Nine of these go into each robot, 4,500 a year. They hold limit sensors and small hangers on the side of an aluminium profile, at any place along it.

- The profile's T-slot: 3.4 mm open, lips 2 mm thick, 6.2 mm wide and 3.5 mm deep behind them
- What is fastened has two M3 screws 14 mm apart, across the width of the part, in line with the slot
- Sensor ears are 3 mm thick and held with M3 x 8 screws; hangers are about as thick
- A hanger carries about 10 N, 38 mm out from the profile's face, and bears on it 26 mm below the screws
- It must go in from the slot's end, slide freely, and not turn when a screw is tightened
- Indoors, dry

One strip with both threads does the work of two loose nuts: it keeps their 14 mm spacing and can't turn. It measures 22 x 5.8 x 3.04 mm. That leaves 0.4 mm of play across the slot and about 0.5 mm in depth, enough to slide, and it bears 1.2 mm on each lip.

The load hardly matters: 10 N x 38 / 26 is 15 N of pull on two screws. The thread sets the thickness. An M3 x 8 screw has 8 − 3 − 2 = 3 mm left for the nut, and 3.04 mm of steel gives it six turns.

At this number a year, laser cutting from DC01 sheet and tapping is cheap and needs no tool. The corners have a 1 mm radius so that they don't catch on the way in. Zinc plating keeps rust out of the threads.

The part in build123d (millimetres):

```python
"""Side nut."""

from build123d import *

UP = (0, 0, 1)
SIDES = (-1, 1)
UNDER_PLANE = (Align.CENTER, Align.CENTER, Align.MAX)
SENSOR_HOLES = 7
STRIP_L, STRIP_T, STRIP_R, STRIP_W = 22, 3.04, 1, 5.8


def facing(point, out=UP):
    """A place on a face; its z points out of the metal."""
    return Plane(point, z_dir=out).location


def mouths(points, out=UP):
    return Locations(*[facing(p, out) for p in points])


def hole(d, depth):
    Cylinder(d / 2, depth, align=UNDER_PLANE, mode=Mode.SUBTRACT)


def rounded_box(middle, length, width, radius):
    with BuildSketch() as outline:
        with Locations(middle):
            RectangleRounded(length, width, radius)
    return outline.sketch


STRIP_HOLES = [(side * SENSOR_HOLES, 0, STRIP_T) for side in SIDES]

with BuildPart() as strip:
    extrude(rounded_box((0, 0), STRIP_L, STRIP_W, STRIP_R), STRIP_T, dir=UP)
    with mouths(STRIP_HOLES):
        hole(3, STRIP_T)

result = strip.part
```
